Background: the flat backbone of a six-rotor camera drone. It carries live battery sockets and must be light. 150 a year.

Requirements (mm from centre, x forward, patterns mirrored):
- Edge matches the shells' flanges: (142,0), (131,57.5), (104,83), (60,107), (20,133.5), plus 38 wide tabs to radius 147 under arms at 30, 90, 150, 210, 270, 330°. Rubber stops, 16 wide plus 3 free each side, seat at radius 144.
- Shell screws M2: (±137.2,±24.5), (±70.5,±97.8), (±24.6,±126.8).
- Arm roots: M2.5 at radii 103 and 125, ±8.5 aside; 7.6 N m each, shared with a plate 23 above.
- Battery tray, 2.9 screws: (±34,±63.6), (±68,±63.6).
- Leg units, 2.9 screws: (±10,±71.2), (±10,±90.2); landing 84 N up each, put in at skids at y ±190, the couple shared with pegs in the tray's floor about 50 below; leads at (0,±68.7).
- Sockets 16x8.4 at (-93,0), (-93,±24); M2.5 at ±11.5 in x.
- Power board: M3, radius 38, at 60, 120, 240, 300°.
- Lamp lead (-110,-15); belly lead (103,0); latch hook, 12 wide, at x -112.

Live sockets and low mass point to an insulating sheet, so I take phenolic laminate, at about half the density of aluminium. It is flat, so a router cuts outline, windows and holes from one side.

The arm's 7.6 N m, divided by the 23 mm between the plates, is 330 N in the plane of this one. Four M2.5 screws share it: 83 N on 2.5 x 2 mm is 17 MPa of bearing pressure, so 2 mm is enough for flight. Bending in a landing is to be tested, with the tray and its pegs in place and the load put in at the skids: they stand 109 mm outside the middle of each leg unit's screws, so the 84 N also brings a couple of 9.2 N m.

The edge follows the shell flanges, and each tab has a notch where the rubber stop clips on. Between the screw groups I open round and slotted windows. They save mass and let leads through. The sockets get 0.2 mm of room a side, and the latch a slot of 4.4 x 16 mm. No inside corner of the outline or the windows is tighter than 1.6 mm, so a 3 mm cutter does them all. The 2.4 and 2.9 mm screw holes are smaller than that cutter, and are drilled in the same set-up.

The model, in FreeCAD:

```python
"""Main plate."""

import math
import FreeCAD as App
import Part
from FreeCAD import Vector

CLEAR = {2: 2.4, 2.2: 2.6, 2.5: 2.9, 2.9: 3.3, 3: 3.4, 5: 5.5}
ARM_ANGLES = (330, 30, 90, 150, 210, 270)  # the first two are the front arms
PLATE_T = 2
RIM_R = 147
TAB_W = 38
TAB_FLARE = 12
RIM_PLAN = [(136, 0), (134, 24), (128, 48), (116, 68), (95, 81), (69, 95), (46, 108), (23, 124), (0, 134)]  # a quarter of the foot of both shells
RIM_EDGE = [(142, 0), (131, 57.5), (104, 83), (60, 107), (20, 133.5)]  # a quarter of their flange
RIM_SCREW_AT, RIM_SCREW_OUT = (1, 5, 7), 3.2  # points of the plan that have a screw, and its distance from the wall
LATCH_X = -112
LATCH_W = 12
LAMP_LEAD = (-110, -15)
LOCK_R = 174
ROOT_SCREW_X = (-71, -49)
ROOT_SCREW_Y = 8.5
FOLD_X = -19
FOLD_Z = -4
SOCKET_D = 21.9
BUFFER_BACK = 4
BUFFER_NOTCH = (22, 3.2)
FOLD_STOP_R = LOCK_R + FOLD_X - (SOCKET_D / 2 + FOLD_Z)
TRAY_SCREW_X = (-68, -34, 34, 68)
TRAY_SCREW_Y = 63.6
EC3 = (16, 8.4, 14)
EC3_X = -93
EC3_Y = (-24, 0, 24)
EC3_SCREW_X = 11.5
POWER_POST_R = 38
WINDOW_D = 26
SKID_Y = 190
FOOT_D = 27
SKID_Z = FOOT_D / 2
PIVOT_Z = 289
SPLAY = 21
PIVOT_Y = SKID_Y - (PIVOT_Z - SKID_Z) * math.tan(math.radians(SPLAY))
CRANK = 12
CASE_TOP_SCREWS = [(10, -13), (10, 6)]


def frame(angle, x, y):
    """The place x, y, turned about the origin."""
    turn = App.Rotation(Vector(0, 0, 1), angle)
    return App.Placement(turn.multVec(Vector(x, y, 0)), turn)


LOCKS = [frame(a, LOCK_R, 0) for a in ARM_ANGLES]
RETRACTS = [frame(a, 0, PIVOT_Y) for a in (0, 180)]


def polar(r, angle):
    return r * math.cos(math.radians(angle)), r * math.sin(math.radians(angle))


def each(frames, points):
    places = [f.multVec(Vector(x, y, 0)) for f in frames for x, y in points]
    return [(p.x, p.y) for p in places]


def all_round(quarter):
    half = quarter + [(-x, y) for x, y in quarter[-2::-1]]
    return half + [(x, -y) for x, y in half[-2:0:-1]]


def grown(ring, by):
    ways = [Vector(b[1] - a[1], a[0] - b[0], 0).normalize() for a, b in zip(ring[-1:] + ring, ring[1:] + ring[:1])]
    return [(x + by * w.x, y + by * w.y) for (x, y), w in zip(ring, ways)]


RIM_SCREWS = [(a * x, b * y) for x, y in (grown(all_round(RIM_PLAN), RIM_SCREW_OUT)[k] for k in RIM_SCREW_AT) for a in (1, -1) for b in (1, -1)]
ROOT_FOOT_SCREWS = [(x, s * ROOT_SCREW_Y) for x in ROOT_SCREW_X for s in (-1, 1)]
TRAY_SCREWS = [(x, s * TRAY_SCREW_Y) for x in TRAY_SCREW_X for s in (-1, 1)]
RETRACT_SCREWS = each(RETRACTS, [(s * x, y) for x, y in CASE_TOP_SCREWS for s in (-1, 1)])
EC3_SCREWS = [(EC3_X + s * EC3_SCREW_X, y) for y in EC3_Y for s in (-1, 1)]
POWER_POSTS = [polar(POWER_POST_R, a) for a in (60, 120, 240, 300)]


def drill(points, d):
    return [Part.makeCylinder(d / 2, PLATE_T, Vector(x, y, 0)) for x, y in points]


def outline(points, radius):
    """A polygon as thick as the plate, with rounded corners."""
    wire = Part.makePolygon([Vector(x, y, 0) for x, y in points + points[:1]])
    prism = Part.Face(wire).extrude(Vector(0, 0, PLATE_T))
    return prism.makeFillet(radius, [e for e in prism.Edges if e.BoundBox.ZLength > PLATE_T / 2])


def rounded_rectangle(length, width, radius, x=0, y=0):
    a, b = length / 2, width / 2
    return outline([(x - a, y - b), (x + a, y - b), (x + a, y + b), (x - a, y + b)], radius)


def slot(length, width):
    r = width / 2
    a = length / 2 - r
    wire = Part.Wire([
        Part.LineSegment(Vector(-a, -r, 0), Vector(a, -r, 0)).toShape(),
        Part.Arc(Vector(a, -r, 0), Vector(a + r, 0, 0), Vector(a, r, 0)).toShape(),
        Part.LineSegment(Vector(a, r, 0), Vector(-a, r, 0)).toShape(),
        Part.Arc(Vector(-a, r, 0), Vector(-a - r, 0, 0), Vector(-a, -r, 0)).toShape(),
    ])
    return Part.Face(wire).extrude(Vector(0, 0, PLATE_T))


def around(shape, r, angles):
    """Copies of a shape at radius r, turned to each angle."""
    return [shape.transformed(frame(a, r, 0).toMatrix()) for a in angles]


def rim_outline():
    """The seam's flange, with a tab under each arm."""
    ring = [Vector(x, y, 0) for x, y in all_round(RIM_EDGE + [(0, RIM_EDGE[-1][1])])]
    edges = []
    for half in (ring[-1:] + ring[:10], ring[9:]):
        edges += [
            Part.Arc(*half[:3]).toShape(),
            Part.LineSegment(half[2], half[3]).toShape(),
            Part.Arc(*half[3:6]).toShape(),
            Part.LineSegment(half[5], half[7]).toShape(),
            Part.Arc(*half[7:10]).toShape(),
            Part.LineSegment(half[9], half[10]).toShape(),
        ]
    rim = Part.Face(Part.Wire(edges)).extrude(Vector(0, 0, PLATE_T))

    tab = outline([(0, -TAB_W / 2), (0, TAB_W / 2), (-TAB_W, TAB_W / 2 + TAB_FLARE), (-TAB_W, -TAB_W / 2 - TAB_FLARE)], 4)
    rim = rim.multiFuse(around(tab, RIM_R, ARM_ANGLES)).removeSplitter()

    # the corners between the tabs and the long arcs of the flange
    arcs = [f for f in rim.Faces if isinstance(f.Surface, Part.Cylinder) and f.Surface.Radius > TAB_W]
    return rim.makeFillet(3.5, [e for f in arcs for e in f.Edges if isinstance(e.Curve, Part.Line)])


def notched_rim():
    """The same, with a notch for each fold buffer."""
    width, radius = BUFFER_NOTCH
    notch = rounded_rectangle(width, width, radius, x=width / 2)
    return rim_outline().cut(around(notch, FOLD_STOP_R - BUFFER_BACK, ARM_ANGLES))


def main_plate_windows():
    windows = drill([(0, 0)], WINDOW_D + 10)
    windows += drill([(62, 0), (104, 0)], WINDOW_D)
    windows += drill([polar(97, a) for a in (60, 120, 240, 300)], WINDOW_D + 4)
    windows += around(slot(36, 20), 72, (30, 150, 210, 330))
    windows += around(rounded_rectangle(15, 12, 2), PIVOT_Y - CRANK - 3.5, (90, 270))  # leads of the retract units
    windows += [rounded_rectangle(EC3[0] + 0.4, EC3[1] + 0.4, 1.7, EC3_X, y) for y in EC3_Y]
    windows.append(rounded_rectangle(4.4, LATCH_W + 4, 1.6, LATCH_X + 0.8, 0))
    return windows


plate = notched_rim().cut(main_plate_windows())
holes = []
for points, screw in ((RIM_SCREWS, 2), (each(LOCKS, ROOT_FOOT_SCREWS) + EC3_SCREWS, 2.5), (TRAY_SCREWS + RETRACT_SCREWS, 2.9), ([*POWER_POSTS, LAMP_LEAD], 3)):
    holes += drill(points, CLEAR[screw])

result = plate.cut(holes).removeSplitter()
Part.show(result)
```
